Cover the two track motors and the wiring of a slope mower, between an electrical box and the engine; 300 a year. Take the box's front face and the top of the frame rails as datum. The motors have 110 mm collars and lie crosswise, 117 ahead and 24 up, and pass out through both sides. Wiring reaches 130 up. The engine's starter and fuel cap rise from below to 173 up, come as near as 172 ahead, and reach 103 right and 131 left of the middle. M6 threads wait 11 up: one in each side 9 ahead, and two facing forward, 267 ahead and 281 either side of the middle. The frame is 600 wide, and the tracks run 10 mm outside it. A throttle sits on the left side with two M5 screws, 194 and 230 ahead and 114 up. Owners must be able to take the cover off with the tracks on.

Ten millimetres beside the tracks is too little to draw a bolt. So the rear side bolts stand in slots that are open below and are only slackened, while the front pair points forward through ears on the front flanges. The cover then lifts straight up.

It is one sheet of 2 mm DC01, folded over top and sides, 600 wide and 148 high, which clears the wiring. Flanges of 20 mm along the front stiffen the open end and meet in mitres.

The starter and fuel cap rise above the top, so I cut an opening 316 wide and 102 deep into the front edge, with 25 mm corners. At each motor the side has an arch of 61 mm radius, open below, which leaves 6 mm round the collar and lets the cover drop over it. The throttle's holes are in the left side only. Laser and press brake do all of it, and the edges that hands meet are broken.

CAD program (FreeCAD, mm):

```python
"""Hood. Covers the motors. Top and sides are flanged at the front, and the flanges meet in mitres. It comes off with the tracks on:
the front bolts point forward over the rails, and the rear ones stand in open slots and are only slackened.
X points forward, Y left and Z up; the box's front face lies at x = -305, the rails' top at z = 328 and the middle at y = 0."""

import FreeCAD as App
import Part
from FreeCAD import Vector
from math import sin, tan

SIDES = (-1, 1)  # right, left
COVER_T = 2
PLATE_T = 4
EDGE_BREAK = 0.3  # chamfer on the cut edges
CLEAR = {3: 3.4, 4: 4.5, 5: 5.5, 6: 6.6, 8: 9, 10: 11, 12: 13}  # clearance holes, ISO 273
FRAME_Y = 300
RAIL_W = 30
RAIL_TOP = 328
FRAME_REAR = -305
RAIL_OUT = FRAME_Y - PLATE_T
RAIL_Y = RAIL_OUT - RAIL_W / 2
SPROCKET = (-188, 280)
MOTOR_RISE = 72
MOTOR_R = 54
HOOD_TOP, HOOD_FRONT, HOOD_BOTTOM, HOOD_FLANGE, HOOD_CUT = 477, -36, RAIL_TOP + 1, 20, (-138, 158)
HOOD_BOLT_X, HOOD_BOLT_Z, HOOD_EAR = -296, 339, 10
THROTTLE = (-93, 450)
THROTTLE_SCREWS = ((-18, -8), (18, -8))

XY = App.Rotation()
XZ = App.Rotation(Vector(1, 0, 0), 90)
YZ = App.Rotation(Vector(1, 1, 1), 120)


def outline(origin, plane, *corners):
    """A face through corners (x, y) on a plane at origin; a third number rounds that corner."""
    points, runs = [Vector(c[0], c[1], 0) for c in corners], []
    for k, (corner, p) in enumerate(zip(corners, points)):
        a, b = (points[k - 1] - p).normalize(), (points[(k + 1) % len(points)] - p).normalize()
        r, half = corner[2] if len(corner) > 2 else 0, a.getAngle(b) / 2
        runs.append((p + a * (r / tan(half)), p + (a + b).normalize() * (r / sin(half) - r), p + b * (r / tan(half))) if r else (p,))
    edges = []
    for run, following in zip(runs, runs[1:] + runs[:1]):
        if len(run) == 3:
            edges.append(Part.Arc(*run).toShape())
        if (run[-1] - following[0]).Length > 1e-6:
            edges.append(Part.LineSegment(run[-1], following[0]).toShape())
    face = Part.Face(Part.Wire(edges))
    face.Placement = App.Placement(origin, plane)
    return face


def front_bend(origin, plane, outside):
    """The section of the bend between the front and a sheet whose outer face lies at outside."""
    return outline(origin, plane,
                   (root, outside), (HOOD_FRONT, outside, bend), (HOOD_FRONT, outside - bend),
                   (HOOD_FRONT - COVER_T, outside - bend), (HOOD_FRONT - COVER_T, outside - COVER_T, COVER_T), (root, outside - COVER_T))


def opening(x, z, r):
    """A cutter through both sides, open at the bottom and round at the top, with the round's centre at (x, z)."""
    y, low = -FRAME_Y, HOOD_BOTTOM - 1
    a, b, c, d = Vector(x - r, y, low), Vector(x - r, y, z), Vector(x + r, y, z), Vector(x + r, y, low)
    edges = [Part.LineSegment(a, b), Part.Arc(b, Vector(x, y, z + r), c), Part.LineSegment(c, d), Part.LineSegment(d, a)]
    return Part.Face(Part.Wire([e.toShape() for e in edges])).extrude(Vector(0, 2 * FRAME_Y, 0))


def cut_edges(sheet, t):
    """The square edges along the cuts of a sheet t thick, on both of its faces."""
    edges = []
    for edge in sheet.Edges:
        p = middle(edge)
        meeting = [face.normalAt(*face.Surface.parameter(p)) for face in sheet.ancestorsOfType(edge, Part.Face)]
        if abs(meeting[0].dot(meeting[-1])) < 0.5 and abs(edge.Length - t) > 0.1:
            edges.append(edge)
    return edges


def middle(edge):
    return edge.valueAt((edge.FirstParameter + edge.LastParameter) / 2)


rear, bend, gap = FRAME_REAR + 1, 2 * COVER_T, 0.5
root = HOOD_FRONT - bend
inner_y, inner_z = FRAME_Y - COVER_T, HOOD_TOP - COVER_T
cover = outline(Vector(rear, 0, 0), YZ,
                (FRAME_Y, HOOD_BOTTOM), (FRAME_Y, HOOD_TOP, bend), (-FRAME_Y, HOOD_TOP, bend), (-FRAME_Y, HOOD_BOTTOM),
                (-inner_y, HOOD_BOTTOM), (-inner_y, inner_z, COVER_T), (inner_y, inner_z, COVER_T), (inner_y, HOOD_BOTTOM)
                ).extrude(Vector(root - rear, 0, 0))

# flanges, mitred where they meet
y, z, run = FRAME_Y - bend, HOOD_TOP - bend, HOOD_FLANGE - bend
inside = Vector(HOOD_FRONT - COVER_T, 0, 0)
top_bend = front_bend(Vector(0, gap - y, 0), XZ, HOOD_TOP).extrude(Vector(0, 2 * (y - gap), 0))
top_flange = outline(inside, YZ,
                     (y - gap, z), (gap - y, z), (gap - y + run, z - run), (y - gap - run, z - run)
                     ).extrude(Vector(COVER_T, 0, 0))
side_bend = front_bend(Vector(0, 0, HOOD_BOTTOM), XY, FRAME_Y).extrude(Vector(0, 0, z - gap - HOOD_BOTTOM))

# side flange with the ear for the front bolt
edge_y, top = FRAME_Y - HOOD_FLANGE, HOOD_BOLT_Z + HOOD_EAR
side_flange = outline(inside, YZ,
                      (y, HOOD_BOTTOM), (y, z - gap), (edge_y, z - gap - run), (edge_y, top + HOOD_EAR),
                      (RAIL_Y - HOOD_EAR, top, 6), (RAIL_Y - HOOD_EAR, HOOD_BOTTOM, 4)
                      ).extrude(Vector(COVER_T, 0, 0))

left = [side_bend, side_flange]
right = [s.mirror(Vector(0, 0, 0), Vector(0, 1, 0)) for s in left]
part = cover.multiFuse([top_bend, top_flange] + left + right).removeSplitter()

for side in SIDES:
    part = part.cut(Part.makeCylinder(CLEAR[6] / 2, COVER_T, Vector(HOOD_FRONT - COVER_T, side * RAIL_Y, HOOD_BOLT_Z), Vector(1, 0, 0)))

part = part.cut(outline(Vector(0, 0, HOOD_TOP), XY,
                        (0, -HOOD_CUT[1]), (0, HOOD_CUT[1]), (*HOOD_CUT, 25), (HOOD_CUT[0], -HOOD_CUT[1], 25)
                        ).extrude(Vector(0, 0, -HOOD_FLANGE)))

part = part.cut(opening(SPROCKET[0], SPROCKET[1] + MOTOR_RISE, MOTOR_R + 7))
part = part.cut(opening(HOOD_BOLT_X, HOOD_BOLT_Z, CLEAR[6] / 2))

for dx, dz in THROTTLE_SCREWS:
    part = part.cut(Part.makeCylinder(CLEAR[5] / 2, FRAME_Y, Vector(THROTTLE[0] + dx, 0, THROTTLE[1] + dz), Vector(0, 1, 0)))

# the narrow reliefs at the two front corners stay as cut
corners = [Vector(HOOD_FRONT, side * FRAME_Y, HOOD_TOP) for side in SIDES]
part = part.makeChamfer(EDGE_BREAK, [edge for edge in cut_edges(part, COVER_T)
                                     if all(middle(edge).distanceToPoint(c) > 3 * bend for c in corners)])

result = part
Part.show(result)
```
